This shell encloses the sides and rear of a survey drone's frame and holds the battery latches. 100 a year.

Datum: hub centre on the belly plate's top face; x right as seen from the front, y aft, z up, in mm.
- Belly plate: M3 at (±73.5, -83) and (±73.5, 107), from below.
- Top cover: rests at z 125; M3 at (±71.5, ±55) and (0, 107.5).
- Nose shell: meets this one at y -88 and must stay in line with it. Its tongues, 1.5 thick, reach 5 behind this shell's side walls with 0.2 play, at z 18 to 71 and 79 to 94.
- Frame deck inside: 149 wide at z 75 to 77.
- Arm stubs, 22 diameter, at z 102: two along x; two aft, from x ±8, at 30° to the y axis.
- Battery: 128 wide, z 5 to 71, slides out aft past y 113.
- Two latches, 12 wide, pivot on M3 screws in the rear face at (±30, z 86), turn 90° between stops and hold 80 N together. Each has a 5 x 7 ball plunger 10 above its pivot.
- Antenna jack: SMA, thread 6.35 diameter, faces down at (91, 6), grips a 2 mm panel.
- Battery heat must escape at the sides.

The shell carries mainly latch and antenna loads, but it has many openings and bosses. At 100 a year, sintered PA12 gives these without a mould. The walls are 1.8 mm.

The battery mouth is 134 mm wide and reaches 3 mm above the pack, so that a pack held slightly askew still enters. Above it the rear wall is thickened to 3.5 mm, because the latches pull there. A 5 mm peg beside each latch stops it both shut and open, and bored bosses seat the ball plungers.

Fourteen slots of 5 x 54 mm in each side let out the battery's heat. A bulge round each side arm gives the antenna jack at x 91 a 2 mm panel that faces down. The stub holes are 22.8 mm, so the arms don't touch the shell.

Screws go into threaded inserts, in 9 mm bosses with 4 mm bores, since threads cut in nylon would wear with each opening.

The part in build123d (millimetres):

```python
"""Body shell. Sides and rear of the fuselage, with the vent slots and the mouth of the battery bay.

Here z counts from the ground: the brief's z 0 lies at z 327.
"""

import functools
from build123d import *

ARM_Z = 429  # height of the arm axes
CORNER_SHIFT = 8  # the four corner arms start this far beside the keel line
ARMS = [
    ("front right", CORNER_SHIFT, -60, False, -1, -36),
    ("right", 0, 0, True, 1, -30),
    ("rear right", CORNER_SHIFT, 60, False, -1, 108),
    ("rear left", -CORNER_SHIFT, 120, False, 1, 107),
    ("left", 0, 180, True, -1, 50),
    ("front left", -CORNER_SHIFT, 240, False, 1, -63),
]
GLUE_GAP = 0.1  # all round each glued ball plunger
STUB_D = 22
BLOCK_R = {True: 60, False: 86}  # from the origin of a side and of a corner arm to the block inside that clamps its stub
SHEET_T = 2
BELLY_Z = 325
SHELL_Z = BELLY_Z + SHEET_T
BRACE_H = 75
LOWER_Z = SHELL_Z + BRACE_H
WAIST_Z = LOWER_Z + SHEET_T
RIM_Z = 452
WALL = 1.8
BAY_HALF, BAY_FRONT, REAR_Y = 79, -93, 113
HUB_SIDE, HUB_CORNER, HUB_END = 77, 93.5, 43
NOSE = [
    (SHELL_Z, -141, (38, -139.5), (56, -132)),
    (343, -142, (17, -141), (55, -131)),
    (400, -143, (17, -142), (55, -131)),
    (422, -158, (26, -153), (48, -127)),
    (RIM_Z, -165, (52, -155), (49, -125)),
]
RIDGE_HALF = 6  # flat along the ridge
KEEL = [(SHELL_Z, (18, -142.5), (39, -141.6)), (346, (9, -147), (20, -143.5)), (408, (9, -147), (20, -143.5))]
LIP, LIP_TOP = [(40, -141), (84, -121), (84, -108), (BAY_HALF, -89)], 341  # bumper under the nose
GROOVE_DEPTH = 0.6
STUB_BOSS = (26, 8)  # collar on the shoulder
SHOULDER_X, SHOULDER_HALF, SHOULDER_END, SHOULDER_Z = 101, 30, 17, 408  # bulge round each side arm
SLOT_Y, SLOT_PITCH, SLOT_COUNT, SLOT_W, SLOT_Z, SLOT_H = 7, 12.3, 14, 5, 369, 54
PANEL, PANEL_AT, PANEL_STUD, STUD_INSET = (192, 68), (10, 367), 3.6, 5.5  # line round the vents, with a round head in each corner
FLUTES, FLUTE_Y, FLUTE_L = (419, 428, 436, 444), -60, 58
GILLS, GILL_Z, GILL_L, GILL_ANGLE = (58, 69, 80), 441, 22, -45
INSERT_D, INSERT_L, INSERT_BOSS = 4, 5, 9
SEAM_Y = -88
BODY_RIM = [(x, y) for x in (-71.5, 71.5) for y in (-55, 55)] + [(0, 107.5)]
BODY_SKIRT = [(x, y) for x in (-73.5, 73.5) for y in (-83, 107)]
WHIP_AT = (91, 6)
SMA_HOLE = 6.6
SMA_PANEL = 2
PACK_HALF = 64
PACK_Z = 332
PACK_H = 66
PACK_LIFT = 3
LATCH_X = 30
LATCH_Z = 413
LATCH_TAIL = 10
LATCH_W = 12
LATCH_T = 5
PEG_D = 5
LATCH_WALL = 3.5
PLUNGER = (5, 7)
UP = (Align.CENTER, Align.CENTER, Align.MIN)
DOWN = (Align.CENTER, Align.CENTER, Align.MAX)


def outline(points, plane=Plane.XY, inset=0, radius=0):
    """A polygon on a plane, drawn in by inset, its corners rounded."""
    with BuildSketch(plane) as sketch:
        Polygon(*points, align=None)
        if inset:
            offset(amount=-inset, kind=Kind.INTERSECTION)
        if radius:
            fillet(sketch.vertices(), radius)
    return sketch.sketch


def both_sides(points):
    """The whole outline from its half on +x."""
    return list(points) + [(-x, y) for x, y in reversed(points) if x]


def level(z):
    return Plane.XY.offset(z)


def facing(point, normal):
    return Plane(origin=point, z_dir=normal)


def bore(plane, points, d, depth):
    """Flat-bottomed holes that go from a plane into the piece."""
    with Locations(plane), Locations(*points):
        Cylinder(d / 2, depth, align=DOWN, mode=Mode.SUBTRACT)


def underside(z):
    """A plane that looks down; its y runs against the piece's."""
    return Plane(origin=(0, 0, z), x_dir=(1, 0, 0), z_dir=(0, 0, -1))


def flipped(points):
    return [(x, -y) for x, y in points]


BAY_PLAN = both_sides([(BAY_HALF, BAY_FRONT), (BAY_HALF, REAR_Y)])
HUB_PLAN = both_sides([(HUB_END, -REAR_Y), (HUB_SIDE, -HUB_CORNER), (HUB_SIDE, HUB_CORNER), (HUB_END, REAR_Y)])


def nose_sections(inset):
    return [outline(both_sides([(RIDGE_HALF, ridge), face, cheek, (cheek[0], -80)]), level(z), inset) for z, ridge, face, cheek in NOSE]


def keel_sections(inset):
    return [outline(both_sides([facet, flank, (flank[0], -125)]), level(z), inset) for z, facet, flank in KEEL]


def shoulder_sections(side, inset):
    """The bulge round a side arm, from inside the wall to its end face."""
    rows = [(HUB_SIDE - 4, SHOULDER_HALF, RIM_Z), (HUB_SIDE + 11, SHOULDER_HALF - 4, RIM_Z), (SHOULDER_X - inset, SHOULDER_END, ARM_Z + 15)]
    return [outline(both_sides([(half - 6, SHOULDER_Z), (half, SHOULDER_Z + 8), (half, top - 7), (half - 4, top)]), Plane.YZ.offset(side * x), inset) for x, half, top in rows]


@functools.cache
def fuselage_skin():
    """Faceted sleeve round the frame: nose, battery bay, and the hub that the arms pass through."""
    with BuildPart() as part:
        extrude(outline(BAY_PLAN, level(SHELL_Z), radius=2), WAIST_Z - SHELL_Z)
        extrude(outline(HUB_PLAN, level(WAIST_Z)), RIM_Z - WAIST_Z)
        loft(nose_sections(0), ruled=True)
        loft(keel_sections(0), ruled=True)
        loft([outline(both_sides(LIP), level(z), inset) for z, inset in ((SHELL_Z, 0), (LIP_TOP - 4, 0), (LIP_TOP, 3))], ruled=True)
        for side in (1, -1):
            loft(shoulder_sections(side, 0), ruled=True)
            with Locations(facing((side * SHOULDER_X, 0, ARM_Z), (side, 0, 0))):
                Cylinder(STUB_BOSS[0] / 2, STUB_BOSS[1], align=UP)
        # The room inside
        extrude(outline(BAY_PLAN, level(SHELL_Z), WALL), WAIST_Z - SHELL_Z - WALL, mode=Mode.SUBTRACT)
        extrude(outline(HUB_PLAN, level(WAIST_Z - WALL), WALL), RIM_Z - WAIST_Z + WALL, mode=Mode.SUBTRACT)
        loft(nose_sections(WALL), ruled=True, mode=Mode.SUBTRACT)
        loft(keel_sections(WALL), ruled=True, mode=Mode.SUBTRACT)
        extrude(outline(both_sides([*LIP[:3], (BAY_HALF - 1, -85)]), level(SHELL_Z), 3), LIP_TOP - SHELL_Z - 3, mode=Mode.SUBTRACT)
        for side in (1, -1):
            loft(shoulder_sections(side, SMA_PANEL), ruled=True, mode=Mode.SUBTRACT)
        with Locations(*[Location((arm[1], 0, ARM_Z), (0, 0, arm[2])) * Pos(BLOCK_R[arm[3]] + 35, 0, 0) for arm in ARMS]):
            Cylinder(STUB_D / 2 + 0.4, 36, rotation=(0, 90, 0), mode=Mode.SUBTRACT)
    return part.part


def insert_bosses(plane, points):
    """Bosses behind a plane, bored for threaded inserts."""
    with Locations(plane), Locations(*points):
        Cylinder(INSERT_BOSS / 2, INSERT_L + 4, align=DOWN)
    bore(plane, points, INSERT_D, INSERT_L + 2)


skin = fuselage_skin()
with BuildPart() as part:
    split(skin, bisect_by=Plane.XZ.offset(-SEAM_Y), keep=Keep.BOTTOM)
    with Locations((0, REAR_Y, SHELL_Z)):
        Box(2 * (PACK_HALF + PACK_LIFT), 10, PACK_Z + PACK_H + PACK_LIFT - SHELL_Z, align=UP, mode=Mode.SUBTRACT)
    rear = Plane(origin=(0, REAR_Y, LATCH_Z), x_dir=(1, 0, 0), z_dir=(0, 1, 0))
    with Locations((0, REAR_Y - 1, PACK_Z + PACK_H + PACK_LIFT)):
        Box(2 * HUB_END - 2, LATCH_WALL - 1, 30, align=(Align.CENTER, Align.MAX, Align.MIN))
    insert_bosses(level(RIM_Z), BODY_RIM)
    insert_bosses(underside(SHELL_Z), flipped(BODY_SKIRT))
    insert_bosses(rear, [(LATCH_X, 0), (-LATCH_X, 0)])
    # Seats of the ball plungers, and the peg that stops each latch shut and open
    detents, beside = [(s * LATCH_X, -LATCH_TAIL) for s in (1, -1)], (LATCH_W + PEG_D) / 2 + 0.05
    with Locations(rear):
        with Locations(*detents):
            Cylinder(INSERT_BOSS / 2, PLUNGER[1] + WALL, align=DOWN)
        with Locations(*[(s * (LATCH_X + beside), beside) for s in (1, -1)]):
            Cylinder(PEG_D / 2, LATCH_T - 1, align=UP)
    bore(rear, detents, PLUNGER[0] + 2 * GLUE_GAP, PLUNGER[1])
    bore(level(SHOULDER_Z + SMA_PANEL + 1), [WHIP_AT], SMA_HOLE, SMA_PANEL + 2)
    # Flutes and gills in the hub's sides, the panel line and the vent slots of the bay
    with BuildSketch(Plane.YZ.offset(HUB_SIDE), Plane.YZ.offset(-HUB_SIDE)):
        with Locations(*[(FLUTE_Y, z) for z in FLUTES]):
            SlotOverall(FLUTE_L, 2.5)
        with Locations(*[(y, GILL_Z) for y in GILLS]):
            SlotOverall(GILL_L, 3.5, rotation=GILL_ANGLE)
    with BuildSketch(Plane.YZ.offset(BAY_HALF), Plane.YZ.offset(-BAY_HALF)):
        with Locations(PANEL_AT):
            RectangleRounded(*PANEL, 3)
            RectangleRounded(PANEL[0] - 3, PANEL[1] - 3, 1.5, mode=Mode.SUBTRACT)
            with GridLocations(PANEL[0] - 2 * STUD_INSET, PANEL[1] - 2 * STUD_INSET, 2, 2):
                Circle(PANEL_STUD / 2 + 0.8)
                Circle(PANEL_STUD / 2, mode=Mode.SUBTRACT)
    extrude(amount=GROOVE_DEPTH, both=True, mode=Mode.SUBTRACT)
    with BuildSketch(Plane.YZ):
        with Locations((SLOT_Y, SLOT_Z)), GridLocations(SLOT_PITCH, 0, SLOT_COUNT, 1):
            Rectangle(SLOT_W, SLOT_H)
    extrude(amount=BAY_HALF + 1, both=True, mode=Mode.SUBTRACT)

result = part.part
```
